Two lifting arms carry the hanger of a forging manipulator. Each arm ends in a fork, and this part is the eye in that fork. It stands on the hanger's cross beam.

Datum: the pin's centre; the arm comes from behind.
- Pin 80 mm, in a bush of 90 mm outside diameter and 80 mm length.
- The fork's slot is 86 mm wide and ends 235 mm behind the pin, measured along the arm.
- The arm swings from 33° below level to 38° above it, while the eye stays nearly upright.
- The beam's top face lies 266 mm below, and reaches from 40 mm behind the pin to 80 mm ahead.
- Pull: up to 205 kN, straight down.
- Heat, scale and blows from the press.
- 12 a year.

The slot allows a plate of 80 mm with 3 mm a side, which also gives the bush its full length. I flame-cut the eye from S355, 200 mm wide with a round top of 100 mm radius. Beside the bush seat 110 mm of width is left: 205,000 / (110 × 80) = 23 MPa.

The rear foot is the tight spot. With the arm 38° up, a square corner 100 mm behind the pin and 266 mm below it would lie about 242 mm along the arm, past the slot's end at 235. A 40 mm bevel brings the nearest point back to about 218 mm.

The foot is wider than the beam at both edges, so there is room for fillet welds. The 90 mm seat is bored and honed after welding, so that both eyes line up.

The part in FreeCAD (millimetres):

```python
"""Hanger eye."""

from math import cos, radians, sin
import FreeCAD as App
import Part
from FreeCAD import Vector

ROCKER_X = 2120
ROCKER_Z = 3040
ARM_L = 650
ARM_POSE = -33
EYE_T = 80
BUSH_D = 90
HANGER_EYE_W = 200
HANGER_TOP = 2420
HANGER_EYE_BEVEL = 40  # the rear corner clears the arm's fork at full lift


def polar(radius, angle, about=(0, 0)):
    return about[0] + radius * cos(radians(angle)), about[1] + radius * sin(radians(angle))


FRONT_SHAFT = (ROCKER_X, ROCKER_Z)
FRONT_TIP = polar(ARM_L, ARM_POSE, FRONT_SHAFT)


def make_hanger_eye():
    half, foot = HANGER_EYE_W / 2, HANGER_TOP - FRONT_TIP[1]
    z = -EYE_T / 2
    crown = Part.Arc(Vector(half, 0, z), Vector(0, half, z), Vector(-half, 0, z)).toShape()
    sides = Part.makePolygon([
        Vector(-half, 0, z),
        Vector(-half, foot + HANGER_EYE_BEVEL, z),
        Vector(HANGER_EYE_BEVEL - half, foot, z),
        Vector(half, foot, z),
        Vector(half, 0, z),
    ])
    profile = Part.Face(Part.Wire([crown] + sides.Edges))
    eye = profile.extrude(Vector(0, 0, EYE_T))
    return eye.cut(Part.makeCylinder(BUSH_D / 2, EYE_T, Vector(0, 0, z)))


result = make_hanger_eye()
Part.show(result)
```
